One piece across each pair of batteries keeps them from jumping when a tracked machine drives over rubble.

- It rests on two batteries side by side, each 180 mm wide and 30 kg, with centres 97 mm to either side of its middle.
- M10 tie rods pull it down at 205 mm to either side of the middle.
- The strip left for it on the battery tops is 22 mm wide, between two rows of valve caps 6 mm high. The nearest terminals are 75 mm from the strip's middle.
- Design load: three times the batteries' weight, upward.
- The ends have 228 mm of room from the middle.
- Fitters remove it to change batteries; 50 a year.

The 22 mm strip settles the width: a 20 mm square bar lies between the caps with 1 mm to spare on each side. In place it keeps more than 50 mm from the terminals, and paint covers the steel. Paint is no insulation, though: nuts and rods scrape it off, and in a fitter's hands the bar is long enough to bridge two terminals and short the batteries. So I ask the designer of the battery leads for an insulating rubber boot on every terminal, to cover the post, 18 mm across and 16 mm high, and the lug on it. A boot 50 mm wide still leaves 75 - 10 - 25 = 40 mm to the bar. No lead crosses the bar, so fitters take it off before they open any boot, and put it back only when all are closed.

Two batteries at three times their weight push up with 1.8 kN. Each half pushes with 0.9 kN at 97 mm from the middle and is held at 205 mm, so the bar bends with 0.9 x (205 - 97) = 97 Nm. A 20 mm square has a section modulus of 1,333 mm³, which gives 73 MPa. S235 carries that three times over, so there is no reason for a folded channel or a better steel.

I saw the bar to 440 mm, 15 mm beyond each rod, and drill two 11 mm holes. The clearance lets it drop over both M10 rods even if they lean a little. It has no top or bottom, so a fitter can't put it on wrongly.

CAD program (FreeCAD, mm):

```python
"""Battery clamp. The bar lies along z with its middle at the origin; as fitted, y points up."""

import FreeCAD as App
import Part
from FreeCAD import Vector

PY = Vector(0, 1, 0)
CLEAR = {3: 3.4, 4: 4.5, 5: 5.5, 6: 6.6, 8: 9, 10: 11, 12: 13.5, 16: 17.5}
POST = 20
TIE_X = 205


def make_battery_clamp():
    part = Part.makeBox(POST, POST, 2 * (TIE_X + 15), Vector(-POST / 2, -POST / 2, -TIE_X - 15))
    for z in (-TIE_X, TIE_X):
        part = part.cut(Part.makeCylinder(CLEAR[10] / 2, POST, Vector(0, -POST / 2, z), PY))
    return part


result = make_battery_clamp()
Part.show(result)
```
